On each side of a delivery bicycle's rear wheel, a stay runs from the axle plate up to the seat lug. Its foot is brazed to the plate's outer face, 61 mm from the bicycle's middle plane. Its top is held by an M8 bolt, 505 mm from the foot, against a lug face 17 mm from that plane. In between it must pass a mudguard 57 mm wide, which it leaves behind about 340 mm from the foot, and a 12 mm bar is brazed between the two stays at 343 mm. A rider on the saddle presses each stay with about 460 N, and three times that over a kerb. Make 4,000 a year, for outdoor use.

I use S355 tube, 16 mm with a 2 mm wall. At 1,400 N the tube carries 16 MPa. Bending is worst at the flattened foot, which is 4 mm thick and ends 2.4 mm off the straight line between the stay's ends: 1,400 × 2.4 / 64 = 53 MPa.

Both ends are pressed flat over 28 mm, to 24 × 4 mm. The foot then lies flat on the plate for brazing, and the top becomes an eye with an 8.5 mm hole and 12 mm of metal beyond its centre.

The tube stays wide for the first 65 mm and then draws in. Its inner face is still 30.5 mm from the middle plane at 325 mm, so it clears the mudguard by 2 mm. All bends have a 40 mm radius, for one bending tool.

A 3 mm vent lets hot air out during brazing. All bends lie in one plane, so the same part turned over fits the other side.

The part in CadQuery (millimetres):

```python
"""Seat stay."""

import math
import cadquery as cq


def sin(angle):
    return math.sin(math.radians(angle))


def cos(angle):
    return math.cos(math.radians(angle))


def way(angle):
    """A direction in the plane of the frame: 0 is forward, 90 is up."""
    return cq.Vector(cos(angle), 0, sin(angle))


def spot(point, angle, x, z):
    """A point in the plane of the frame, from a place with its X along that direction."""
    return point + way(angle) * x + way(angle + 90) * z


REAR_R = 333
REAR_HALF = 57
AXLE = cq.Vector(0, 0, REAR_R)
STAY_ANGLE, CENTRES = -3, 518.4
BRACKET = AXLE + way(STAY_ANGLE) * CENTRES
PIVOT_HOLE = 8.5
SEAT_ANGLE = 115.5
BINDER = (-21.5, 542)
EAR_HALF = 17
VENT_D = 3
SMALL_D = 16
SMALL_WALL = 2
SMALL_BEND = 40
DROPOUT_T = 4
EYE_END = 12
EYE_FLAT = 28
DROPOUT_Y = REAR_HALF + DROPOUT_T
SEAT_STAY_FOOT = spot(AXLE, STAY_ANGLE, -4, 24)
BINDER_AT = spot(BRACKET, SEAT_ANGLE - 90, *BINDER)
SEAT_STAY_L = (BINDER_AT - SEAT_STAY_FOOT).Length
SEAT_STAY_PATH = [(0, -DROPOUT_Y - SMALL_WALL, 0), (65, -DROPOUT_Y - SMALL_WALL, 0), (325, -38.5, 0),
                  (SEAT_STAY_L - 55, -EAR_HALF - SMALL_WALL, 0), (SEAT_STAY_L + EYE_END, -EAR_HALF - SMALL_WALL, 0)]


def centre_line(corners, radius):
    corners = [cq.Vector(*corner) for corner in corners]
    path = cq.Workplane("XY").moveTo(corners[0].x, corners[0].y)
    for a, b, c in zip(corners, corners[1:], corners[2:]):
        before, after = (b - a).normalized(), (c - b).normalized()
        lead = radius * math.tan(before.getAngle(after) / 2)
        start, end = b - before * lead, b + after * lead
        path = path.lineTo(start.x, start.y).tangentArcPoint((end.x, end.y), relative=False)
    return path.lineTo(corners[-1].x, corners[-1].y).wire()


def flat_size(d, wall):
    """Width and thickness of a tube's end pressed shut."""
    return math.pi * (d - wall) / 2 + wall, 2 * wall


def flat_end(tip, d, wall, flat):
    """A tube's end pressed shut over a length, and its change to the round tube."""
    width, thickness = flat_size(d, wall)

    def change(skin):
        return (
            cq.Workplane(tip)
            .workplane(offset=flat)
            .slot2D(width - 2 * skin, max(thickness - 2 * skin, 0.1), 90)
            .workplane(offset=1.2 * d)
            .circle(d / 2 - skin)
            .loft()
        )

    pressed = cq.Workplane(tip).slot2D(width, thickness, 90).extrude(flat)
    return pressed.union(change(0).cut(change(wall)))


# The round tube runs between the two flattened ends
reach = EYE_FLAT + 1.2 * SMALL_D
foot, head = SEAT_STAY_PATH[0], SEAT_STAY_PATH[-1]
tube_start = (foot[0] + reach, foot[1], 0)
tube_end = (head[0] - reach, head[1], 0)
tube = (
    cq.Workplane("YZ", origin=tube_start)
    .circle(SMALL_D / 2)
    .circle(SMALL_D / 2 - SMALL_WALL)
    .sweep(centre_line([tube_start, *SEAT_STAY_PATH[1:-1], tube_end], SMALL_BEND))
)

foot_end = flat_end(cq.Plane(foot, (0, 1, 0), (1, 0, 0)), SMALL_D, SMALL_WALL, EYE_FLAT)
head_end = flat_end(cq.Plane(head, (0, 1, 0), (-1, 0, 0)), SMALL_D, SMALL_WALL, EYE_FLAT)

pivot_hole = (
    cq.Workplane("XZ", origin=(SEAT_STAY_L, 0, 0))
    .circle(PIVOT_HOLE / 2)
    .extrude(60, both=True)
)
vent = cq.Workplane("XZ", origin=(54, foot[1], 0)).circle(VENT_D / 2).extrude(-12)

result = tube.union(foot_end).union(head_end).cut(pivot_hole).cut(vent)
```
